Each end of a field carrier's base frame needs a beam between two steel blocks. The blocks are 40 x 40 mm, level with each other, and their facing sides stand 920 mm apart. The beam must be flush with them on all four sides: a floor sheet lies on top, and a 40 x 40 mm leg reaches 10 mm under each of its ends. On the rear beam, two 40 mm square hangers of an instrument rack also join the underside, 197 mm to each side of the middle.

When the loaded machine turns on uneven ground, a leg puts about 420 N m into the beam's end, in the vertical plane along the beam. This acts in either direction, tens of thousands of times. The beam becomes a permanent part of the steel frame, is coated with it and lives in rain and mud. We need 80 a year.

The blocks fix the outside at 40 x 40 mm and the length at 920 mm, so the wall and the steel are what I can choose. Square tube suits: it is sawn to length and welds directly to the blocks and legs.

With a 2.5 mm wall and rounded corners, the section modulus is about 4,190 mm3. The 420 N m then gives 100 MPa. A 2 mm wall would give about 121 MPa, and since the load reverses at welded ends, I want the lower figure. S355 leaves 3.5 times to yield in the plain tube; the weld toes see more and need a fatigue test.

Once both ends are welded shut, the tube needs a way out for hot air and water. One 5 mm hole at mid-length, through one wall only, does this when that wall faces down.

CAD program (OpenSCAD, mm):

```openscad
// End cross rail, drawn about its middle: z runs along the beam, and -y faces down in the frame.

$fn = 96;
eps = 0.01;

TUBE = 40;
TUBE_R = 4;
END_RAIL_WALL = 2.5;
VENT_D = 5;  // drains each closed tube
EDGE = 0.5;  // least radius of the inside corners
CABINET_W = 1000;
CROSS_RAIL_L = CABINET_W - 2 * TUBE;
length = CROSS_RAIL_L;
wall = END_RAIL_WALL;
vent = true;

module rounded_square(size, r) {
    offset(r = r)
        square(size - 2 * r, center = true);
}

module tube() {
    difference() {
        linear_extrude(height = length, center = true)
            difference() {
                rounded_square(TUBE, TUBE_R);
                rounded_square(TUBE - 2 * wall, max(TUBE_R - wall, EDGE));
            }
        if (vent)
            translate([0, -TUBE / 2 + 2 * wall, 0])
                rotate([90, 0, 0])
                    cylinder(d = VENT_D, h = 2 * wall + eps);
    }
}

tube();
```
